This is the hollow body of a life-size standing white-fronted goose, with feathers that read in low light, for a bag slot that leaves it 600 mm of length and 260 mm of width. Heights count from the foot of its support and distances from the support's axis: a weld-in socket with a 79.7 mm pilot and an 88 mm flange meets the belly at 204 mm, straps of 14 x 3 mm pull down and inward with 11 N each at 14 mm behind and 80 mm to either side, each held inside by a toggle 4 mm thick and 18 mm long, and a cable bushing for a 10 mm hole with flats 9 mm apart and a 2 mm wall sits 118 mm behind at 210 mm, leaning 18 degrees. At 460 mm, on an axis 136 mm ahead, a drive drops in with a 71.6 mm spigot, servo ears 20 mm wide that reach 37.4 mm forward, and four snap-in grommets for 6 mm square holes on an 86 mm circle; side wind is 14 N, frost and rain are normal, and 3,000 are needed a year.

A closed, light, tough shell of this size at 3,000 a year suits blow moulding. HDPE stands frost and welds well. The wall is 2.5 mm, and about 0.3 m² of it weighs 0.7 kg.

The mould parts along spine and belly, so all relief has to draw sideways. Feather edges are ridges up to 1.2 mm high, which fade out where the skin turns away from the draw. Their feet are no wider than the wall, which keeps the inside smooth.

The belly is flat round the socket and level out to the thighs. Interfaces are routed after blowing: 80 mm for the socket, and two slots of 15 x 7 mm that pass the straps and drain the body. The deck opening is 72 mm with a 22 mm wide notch reaching 39.5 mm forward, because the servo's ears would not pass a 36 mm radius. A 0.7 mm spot face thins the wall for the cable bushing.

CAD program (build123d, mm):

```python
"""Body."""

import functools
import math
from bisect import bisect
from itertools import accumulate, groupby, pairwise, product as every
from build123d import *

NECK_X, DECK_Z, BELLY_Z = -136, 460, 204
BODY_WALL = 2.5
BODY_ROWS = [
    (-189.5, 460, -82.5, 460, 53.5, 0.5, 2, 2),  # deck
    (-192, 460, -80, 460, 56, 0.5, 2, 2),
    (-193, 456, -79.5, 456, 56.5, 0.5, 2, 2),
    (-199, 443, -78, 452, 60, 0.5, 2, 2),
    (-209, 414, -75, 451, 69, 0.5, 2, 2),
    (-213, 377, -69, 451, 83, 0.5, 2.1, 2),  # breast
    (-208, 331, -60, 452, 95, 0.49, 2.15, 2),
    (-182, 286, -49, 452, 104, 0.48, 2.2, 2),
    (-139, 244, -36, 453, 111, 0.47, 2.3, 2.05),
    (-86, 217, -20, 453, 114, 0.46, 2.45, 2.1),
    (-32, 205, 0, 452, 115, 0.45, 2.7, 2.1),
    (25, 201, 25, 449, 115, 0.45, 2.8, 2.1),  # thighs
    (70, 202, 70, 439, 111, 0.45, 2.8, 2.1),
    (115, 208, 115, 424, 102, 0.46, 2.6, 2.1),
    (155, 226, 155, 411, 88, 0.48, 2.35, 2.15),
    (190, 241, 190, 399, 71, 0.5, 2.2, 2.2),
    (228, 251, 228, 384, 52, 0.5, 2.2, 2.3),
    (262, 263, 262, 371, 36, 0.48, 2.3, 2.4),
    (288, 271, 288, 359, 23, 0.46, 2.6, 2.6),
    (304, 276, 304, 349, 15, 0.46, 3, 3),
    (312, 281, 312, 340, 9, 0.48, 3, 3),
    (315, 298, 315, 322, 4.5, 0.5, 2.4, 2.4),
    (315.5, 309, 315.5, 311, 0.6, 0.5, 2, 2),  # tail
]
BODY_GRID = (4.5, 96)
BODY_BAND = 24
FLANK_EDGE = [(-66, 409), (-44, 396), (-33, 370), (-10, 347), (37, 341), (100, 339), (124, 326), (140, 302), (148, 275), (143, 252), (120, 232), (74, 217), (50, 212)]
WING_EDGE = [(164, 289), (181, 295), (210, 320), (245, 329), (290, 328), (304, 327)]
COVERT_END = [(128, 330), (148, 352), (164, 374), (164, 394), (152, 412)]
TAIL_EDGE = [(320, 274), (280, 274), (232, 277), (214, 283), (235, 299), (262, 311), (274, 326)]
FLANK_STEP, WING_STEP, TAIL_SPREAD = 6, 5, 14
QUILLS = [
    [(150, 301), (164, 297), (176, 297)], [(142, 314), (165, 305), (187, 304)], [(135, 326), (165, 312), (196, 310)], [(138, 336), (172, 322), (204, 318)],
    [(150, 348), (186, 332), (216, 326)], [(159, 360), (200, 347), (240, 331), (255, 340), (254, 348)],
    [(165, 370), (195, 368), (212, 359), (246, 349), (260, 355), (256, 364)],
    [(168, 378), (200, 374), (228, 369), (240, 373)], [(167, 386), (190, 384), (210, 383)], [(166, 394), (178, 392), (190, 392)],
    [(260, 336), (282, 337), (306, 337)], [(264, 349), (280, 347), (296, 346)], [(264, 361), (272, 358), (280, 356)],  # primaries
    [(232, 288), (265, 287), (310, 286)], [(246, 298), (275, 295), (310, 293)], [(262, 306), (285, 303), (306, 301)], [(280, 317), (298, 314), (318, 311)],  # tail
]
TAIL_TIPS = [(335, 12, 12), (310, 11, 16), (287, 15, 8)]  # height, half height and length of the two wing tips and of the fan
FEATHER_STEP = [(-215, 6), (-160, 6), (-125, 7.5), (-100, 12), (-80, 15), (-50, 17), (0, 18), (200, 17)]  # x, and the step from row to row there
BREAST_END, FEATHERS_END = -112, 178
FEATHER, DOWN, QUILL = (1.2, 1.1, 0.5), (0.8, 1.7, 0.6), (1.2, 1, 0.6)  # a ridge's height, and the run of its two sides for a rise of 1
RIDGE_FOOT, RIDGE_GAP = 2, 2.2  # a ridge is no wider than the wall, so the shell stays smooth inside
THIGH_X, THIGH_Y, THIGH_FLAT, THIGH_RISE = 16, 78, 11, 0.17
BILL_ROOT = [(-69, 229), (-63, 232), (-59, 221), (-61, 210), (-54, 202), (-58, 193)]
STRAP_X = 14
STRAP_Y = 80
STRAP_T = 3
SLOT_L, SLOT_W, SLOT_CORNER = 15, 7, 1.25  # a spare strap goes in from outside, with its toggle tipped on end
SLOT_Y = STRAP_Y + (SLOT_W - STRAP_T) / 2 - 0.1
SOCKET_HOLE = 80
SOCKET_FLANGE_R = 44
OPENING_D, NOTCH_R, NOTCH_W, NOTCH_CORNER = 72, 39.5, 22, 3
SCREW_CIRCLE_R, SCREW_ANGLE = 43, 45
GROMMET_HOLE = 6
GROMMET_CORNER = 1.25
CABLE_X, CABLE_Z, CABLE_SLOPE = 118, 210, 18
BUSH_HOLE = 10
BUSH_FLATS = 9
BUSH_HEAD = 13
SPOT_D, SPOT_DEPTH = 14, 0.7  # thins the wall to what the bushing takes
BASE = (Align.CENTER, Align.CENTER, Align.MIN)
CABLE_WAY = Vector(math.sin(math.radians(CABLE_SLOPE)), 0, -math.cos(math.radians(CABLE_SLOPE)))
CABLE_SEAT = Plane((CABLE_X, 0, CABLE_Z), z_dir=CABLE_WAY, x_dir=CABLE_WAY.cross(Vector(0, 1, 0)))
FLANGE_HOLES = PolarLocations(SCREW_CIRCLE_R, 4, SCREW_ANGLE).locations


def ramp(t):
    """A smooth step from 0 to 1."""
    return 0 if t <= 0 else 1 if t >= 1 else t * t * (3 - 2 * t)


def mix(a, b, t):
    return [u + (v - u) * t for u, v in zip(a, b)]


def scatter(a, b):
    """-1 to 1, so that no two feathers are alike."""
    return math.sin(12.9 * a + 78.2 * b + 3.7 * a * b)


def faired(points, passes):
    """A smooth run of points inside a polygon, by cutting its corners."""
    for _ in range(passes):
        points = [points[0], *(mix(a, b, t) for a, b in pairwise(points) for t in (0.25, 0.75)), points[-1]]
    return points


def picked(points, run, places):
    """The points at the given places along a run."""
    spans = [min(bisect(run, s), len(run) - 1) for s in places]
    return [mix(points[k - 1], points[k], (s - run[k - 1]) / (run[k] - run[k - 1])) for k, s in zip(spans, places)]


def evenly(points, count):
    run = [0, *accumulate(math.dist(a, b) for a, b in pairwise(points))]
    return picked(points, run, [run[-1] * k / (count - 1) for k in range(count)])


def curve(points):
    """A smooth curve inside a polygon."""
    return Edge.make_bspline(list(points), [0] * 3 + list(range(len(points) - 2)) + [len(points) - 3] * 3, 3)


def left_of(line, x, z):
    """Distance from a line of the side view, positive on its left."""
    best = math.inf
    for a, b in pairwise(line):
        way = complex(*b) - complex(*a)
        p = (complex(x, z) - complex(*a)) / way
        far = abs(p - min(max(p.real, 0), 1)) * abs(way)
        if far < abs(best):
            best = math.copysign(far, p.imag)
    return best


def drawn_on(line):
    """The line, faired, and carried on straight past both its ends."""
    return [mix(line[1], line[0], 9), *faired(line, 2), mix(line[-2], line[-1], 9)]


FLANK_LINE, WING_LINE, COVERT_LINE, TAIL_LINE, BILL_LINE = map(drawn_on, (FLANK_EDGE, WING_EDGE, COVERT_END, TAIL_EDGE, BILL_ROOT))


def sections(rows, grid):
    """One side of a shell as a net of points: half sections at close steps along the rows, closer at both ends."""
    step, count = grid
    rows = faired(rows, 5)
    run = [0, *accumulate(max(math.dist(a[:2], b[:2]), math.dist(a[2:4], b[2:4]), abs(a[4] - b[4])) for a, b in pairwise(rows))]
    places = [0]
    while places[-1] < run[-1]:
        places.append(places[-1] + min(step, 1.2 + 0.3 * places[-1], 1.2 + 0.04 * (run[-1] - places[-1])))
    net = []
    for ux, uz, tx, tz, half, widest, full_under, full_top in picked(rows, run, [s * run[-1] / places[-1] for s in places]):
        outline = []
        for k in range(601):
            turn = math.pi * k / 600 - 0.15 * math.sin(k * math.pi / 150)
            power, reach = (2 / full_under, -widest) if k < 300 else (2 / full_top, 1 - widest)
            x, z = mix((ux, uz), (tx, tz), widest + reach * abs(math.cos(turn)) ** power)
            outline.append((x, half * math.sin(turn) ** power if k % 600 else 0, z))
        net.append([Vector(*p) for p in evenly(outline, count)])
    return net


def normals(net):
    """The outward normal at each point of a net."""
    out = []
    for before, row, after in zip([net[0], *net], net, [*net[1:], net[-1]]):
        row = [Vector(row[1].X, -row[1].Y, row[1].Z), *row, Vector(row[-2].X, -row[-2].Y, row[-2].Z)]
        ways = [(b - a).cross(d - c).normalized() for a, b, c, d in zip(before, after, row, row[2:])]
        out.append([n * math.copysign(1, ways[len(ways) // 2].Y) for n in ways])
    return out


def seated(p, n, seat, radius):
    """The point, drawn onto a flat seat if it lies near it."""
    share = 1 - ramp(((p - seat.origin).length - radius) / radius)
    return p + n * (share * (seat.origin - p).dot(seat.z_dir) / n.dot(seat.z_dir)) if share else p


def pad_height(x, y):
    """The flat of the belly, and the rise round it: a disc for the socket, and a bar out to the thighs.
    It is level from thigh to thigh, so that the mould draws sideways"""
    thigh = max(math.hypot(x - THIGH_X, max(y - THIGH_Y, 0)) - THIGH_FLAT, 0)
    disc = max(math.hypot(x, y) - SOCKET_FLANGE_R - 3, 0)
    return THIGH_RISE * min(thigh, disc / 3) ** 2


def body_form(p, n):
    """Sinks the wing behind the flank and the undertail below the wing; raises tail, thighs and wing tips."""
    x, y, z = p
    flank, wing = left_of(FLANK_LINE, x, z), left_of(WING_LINE, x, z)
    outside = ramp(0.15 + flank / 16) * ramp((x + 70) / 70)
    sunk = FLANK_STEP * outside * (1 - ramp(flank / 60)) * ramp(y / 80)
    sunk += WING_STEP * outside * ramp(0.2 - wing / 14) * (1 - ramp(-wing / 45)) * ramp((x - 135) / 40) * ramp(y / 40)
    x, y, z = seated(p - n * sunk, n, CABLE_SEAT, BUSH_HEAD)
    y += TAIL_SPREAD * ramp(0.55 - left_of(TAIL_LINE, x, z) / 16) * (1 - ramp((z - 278) / 45)) * ramp(y / 22) * ramp((x - 190) / 45)
    pad, low = pad_height(x, y), z - BELLY_Z
    blended = (low**-4 + pad**-4) ** -0.25 if min(low, pad) > 0 else 0
    z += (blended - low) * (1 - ramp((low - 35) / 40))
    x += ramp((x - 255) / 60) * sum(long * math.exp(-abs(1.25 * (z - at) / half) ** 3) for at, half, long in TAIL_TIPS)
    return Vector(x, y, z)


def formed(rows, grid, form):
    net = sections(rows, grid)
    return [net[0], *([form(p, n) for p, n in zip(*pair)] for pair in zip(net[1:], normals(net)[1:]))]


@functools.cache
def body_net():
    return formed(BODY_ROWS, BODY_GRID, body_form)


def on_net(net, i, j):
    a, b = min(max(int(i), 0), len(net) - 2), min(max(int(j), 0), len(net[0]) - 2)
    near, far = (row[b] + (row[b + 1] - row[b]) * (j - b) for row in net[a:a + 2])
    return near + (far - near) * (i - a)


def traced(net, lines, step):
    """Lines of the side view, carried onto a net."""
    flat = [(p.X, p.Z, i, j) for i, row in enumerate(net) for j, p in enumerate(row)]

    def place(x, z):
        _, _, i, j = min(flat, key=lambda p: abs(p[0] - x) + abs(p[1] - z))
        for _ in range(3):
            p = on_net(net, i, j)
            a, b = on_net(net, i + 0.1, j) - p, on_net(net, i, j + 0.1) - p
            cross = 10 * (a.X * b.Z - a.Z * b.X)
            i += min(max(((x - p.X) * b.Z - (z - p.Z) * b.X) / cross, -1), 1)
            j += min(max(((z - p.Z) * a.X - (x - p.X) * a.Z) / cross, -1), 1)
        return i, j

    lines = [faired(line, 3) for line in lines]
    return [[place(*p) for p in evenly(line, max(round(sum(math.dist(*ends) for ends in pairwise(line)) / step), 7))] for line in lines]


def scallops(net, first, last, length, across, bow):
    """Staggered rows of round feather tips from one section to another; length gives the step from row to row at a point."""
    count, i, row, way = len(net[0]) - 1, first, 0, math.copysign(1, last - first)
    while (last - i) * way > 0:
        middle = on_net(net, i, count / 2)
        step = way * length(middle) / (on_net(net, i + 1, count / 2) - middle).length
        for k in range(across + 1):
            tip, centre = i + 0.14 * step * scatter(row, k), k + row % 2 / 2 + 0.1 * scatter(k, row)
            turns = [way * (5 - m) / 4 for m in range(11)]
            yield [(tip - bow * step * (1 - math.cos(t)), count * (centre + 0.55 * math.sin(t)) / across) for t in turns]
        i, row = i + step, row + 1


def ridge(spots, high, left, right):
    """A raised edge through (point, normal, side) spots. It dies away at both ends, and is eased where the mould would not draw"""
    last = len(spots) - 1
    flanks = lambda side, draw: (max(left, side.Y / draw), max(right, -side.Y / draw))
    heights = [min(high, 0.45 + 1.3 * n.Y, max(RIDGE_FOOT / sum(flanks(side, 0.8 * n.Y)), 0.42)) for _, n, side in spots]
    heights = [h * (1 - 1.3 * (1 - min(min(k, last - k) / min(last / 2, 3), 1)) ** 3) for k, h in enumerate(heights)]
    heights[0] = heights[-1] = -0.22
    used = [0] * len(spots)
    outward = [sorted(pair, key=lambda k: spots[k][0].Y) for pair in pairwise(range(last + 1))]
    for a, b in sorted(outward, key=lambda pair: spots[pair[0]][0].Y):
        step = spots[b][0] - spots[a][0]
        steepest = spots[a][1].Y * step.length**2 / max(step.Y, 0.01)
        heights[b] = min(heights[b], heights[a] + (0.8 - 0.5 * abs(spots[a][2].Y)) * steepest)
        for k in (a, b):
            used[k] = max(used[k], (heights[b] - heights[a]) / steepest)
    cuts = []
    for (p, n, side), height, share in zip(spots, heights, used):
        crest, runs = p + n * height, flanks(side, n.Y * (0.9 - 0.85 * share))
        cuts.append([crest, *(crest - (n + side * run) * (max(height, 0) + 0.55) for run in (runs[0], -runs[1]))])
    rails = [curve(points) for points in zip(*cuts)]
    sides = [Face.make_surface_from_curves(a, b) for a, b in pairwise([*rails, rails[0]])]
    return [Solid(Shell([*sides, *(Face(Wire.make_polygon(end)) for end in (cuts[0], cuts[-1]))]))] if max(heights) > 0.4 else []


def ridges(net, least, families):
    """Ridges along paths on a net. Each runs as far as its zone reaches, the skin has the least draft and no earlier ridge is in its way."""
    ways, taken, solids = normals(net), {}, []
    cell = lambda p: tuple(math.floor(c / RIDGE_GAP) for c in p)
    near = lambda p: (q for shift in every((-1, 0, 1), repeat=3) for q in taken.get(tuple(map(sum, zip(cell(p), shift))), ()))
    for paths, section, zone in families:
        free = lambda p, n, side: p.Y > 4 and n.Y > 0.04 + least * abs(side.Y) and zone(*p) and all(math.dist(tuple(p), q) > RIDGE_GAP for q in near(p))
        for path in paths:
            path = [(i, j) for i, j in path if 4 < i < len(net) - 5 and 0.5 < j < len(net[0]) - 1.5]
            points, ups = [on_net(net, *at) for at in path], [on_net(ways, *at).normalized() for at in path]
            if len(points) < 5:
                continue
            spots = [(p, n, (b - a).cross(n).normalized()) for a, p, b, n in zip([points[0], *points], points, [*points[1:], points[-1]], ups)]
            spots = max((list(run) for ok, run in groupby(spots, lambda spot: free(*spot)) if ok), key=len, default=[])
            if len(spots) >= 5 and (spots[0][0] - spots[-1][0]).length > 6:
                solids += ridge(spots, *section)
                for q in evenly([tuple(p) for p, *_ in spots], 5 * len(spots)):
                    taken.setdefault(cell(q), []).append(q)
    return solids


def body_ridges():
    """Edges of flank, wing and tail, the long quills, the fine breast, and the scallops of flank and wing."""
    net = body_net()
    length = lambda p: picked(FEATHER_STEP, [x for x, _ in FEATHER_STEP], [p.X])[0][1]
    clear = lambda x, y, z: z < DECK_Z - 3 and (z > BELLY_Z + 40 or pad_height(x, y) > 1.2 * (z - BELLY_Z) + 2)
    wing = lambda x, y, z: x > FLANK_EDGE[0][0] + 4 and left_of(FLANK_LINE, x, z) > 0
    flank = lambda x, y, z: clear(x, y, z) and not wing(x, y, z) and (x < FLANK_EDGE[-1][0] or z > FLANK_EDGE[-1][1])
    coverts = lambda x, y, z: wing(x, y, z) and z > COVERT_END[0][1] - 5 and left_of(COVERT_LINE, x, z) > -2
    breast, end = (next(i for i, row in enumerate(net) if row[len(row) // 2].X > x) for x in (BREAST_END, FEATHERS_END))
    return ridges(net, 0.13, [
        (traced(net, [FLANK_EDGE, TAIL_EDGE[3:6], *(line[::-1] for line in (WING_EDGE, *QUILLS))], 7), QUILL, clear),
        (scallops(net, 6, breast, length, 9, 0.75), DOWN, clear),
        (scallops(net, breast + 2, end, length, 11, 1.3), FEATHER, flank),
        (scallops(net, breast, end, length, 13, 1.3), FEATHER, coverts),
    ])


def half_solid(net, band):
    """The solid between one side's net and the parting plane, lofted in bands."""
    tip = sum(p.X for p in net[-1]) / len(net[-1])
    eased = [[(a + b * 4 + c) / 6 for a, b, c in zip(*rows)] for rows in zip(net, net[1:], net[2:])]
    curves = [curve(row) for row in (net[0], *eased, [Vector(tip, p.Y, p.Z) for p in net[-1]])]
    cuts = [0, *range(len(net) - 1, band // 2, -band)[::-1]]
    skin = [Shell.make_loft([Wire([c]) for c in curves[a:b + 1]]).face() for a, b in pairwise(cuts)]
    chords = [Edge.make_line(c @ 0, c @ 1) for c in (curves[0], curves[-1])]
    spine = [e for f in skin for e in f.edges() if abs((e @ 0.5).Y) < 1e-6]
    return Solid(Shell([*skin, Face(Wire([curves[0], chords[0]])), Face(Wire([curves[-1], chords[1]])), Face(Wire(spine + chords))]))


def body_half():
    return half_solid(body_net(), BODY_BAND).fuse(*body_ridges())


def room_net(net, wall, way):
    """The inside of a shell: its net sunk by the wall, from the inner face of its flat end; way points from that end into the room."""
    rows = [[p - n * wall for p, n in zip(*pair)] for pair in zip(net[3:], normals(net)[3:])]
    rows = [[Vector(q.X, max(q.Y, p.Y / 5), q.Z) for p, q in zip(*pair)] for pair in zip(net[3:], rows)]
    level, middle = net[0][0].Z + way * wall, (net[0][0] + net[0][-1]) / 2
    rim = [p + (middle - p).normalized() * 1.2 for p in net[0]]
    return [*([Vector(p.X, p.Y, level) for p in row] for row in (rim, rows[0])), *rows[1:]]


def skin_of(half, level):
    """The outer faces of a half solid, and the half rim of its flat end at that level."""
    flats = half.faces().filter_by(GeomType.PLANE)
    end = min(flats, key=lambda f: abs(f.center().Z - level))
    return half.faces() - [end, flats.sort_by(SortBy.AREA)[-1]], end.edges().sort_by(SortBy.LENGTH)[-1]


def blown(half, net, band, wall, mouth, way):
    """A shell of even wall from one half's skin, with a mouth in its flat end."""
    level, faces = net[0][0].Z, [Face.extrude(e, (0, 0, way * wall)) for e in mouth.edges()]
    for solid, sunk in ((half, 0), (half_solid(room_net(net, wall, way), band), way * wall)):
        skin, rim = skin_of(solid, level + sunk)
        faces += [*skin, *Compound(skin).mirror(Plane.XZ).faces(), Face(Wire([rim, rim.mirror(Plane.XZ)]), [Pos(0, 0, sunk) * mouth])]
    return Solid(Shell(faces))


def opening():
    """The drive's way into the deck; the notch passes the servo's ears, and so lets the drive in only one way round."""
    with BuildSketch() as way:
        Circle(OPENING_D / 2)
        RectangleRounded(NOTCH_R, NOTCH_W, NOTCH_CORNER, align=(Align.MAX, Align.CENTER))
    return way.sketch


def bush_hole():
    with BuildSketch() as hole:
        Circle(BUSH_HOLE / 2)
        Rectangle(2 * BUSH_HOLE, BUSH_FLATS, mode=Mode.INTERSECT)
    return hole.sketch


shell = blown(body_half(), body_net(), BODY_BAND, BODY_WALL, Pos(NECK_X, 0, DECK_Z) * opening().face().outer_wire(), -1)
with BuildPart() as body:
    add(shell)
    with BuildSketch(Plane((NECK_X, 0, DECK_Z + 1))), Locations(*FLANGE_HOLES):
        RectangleRounded(GROMMET_HOLE, GROMMET_HOLE, GROMMET_CORNER)
    extrude(amount=-2 * BODY_WALL, mode=Mode.SUBTRACT)
    with BuildSketch(Plane.XY.offset(BELLY_Z - 1)):
        Circle(SOCKET_HOLE / 2)
        with Locations((STRAP_X, -SLOT_Y), (STRAP_X, SLOT_Y)):
            RectangleRounded(SLOT_L, SLOT_W, SLOT_CORNER)  # pass the strap, and drain the body
    extrude(amount=3 * BODY_WALL, mode=Mode.SUBTRACT)
    extrude(CABLE_SEAT.offset(1) * bush_hole(), amount=-2 * BODY_WALL, mode=Mode.SUBTRACT)
    with Locations(CABLE_SEAT.offset(-SPOT_DEPTH)):
        Cylinder(SPOT_D / 2, BODY_WALL, align=BASE, mode=Mode.SUBTRACT)

result = body.part
```
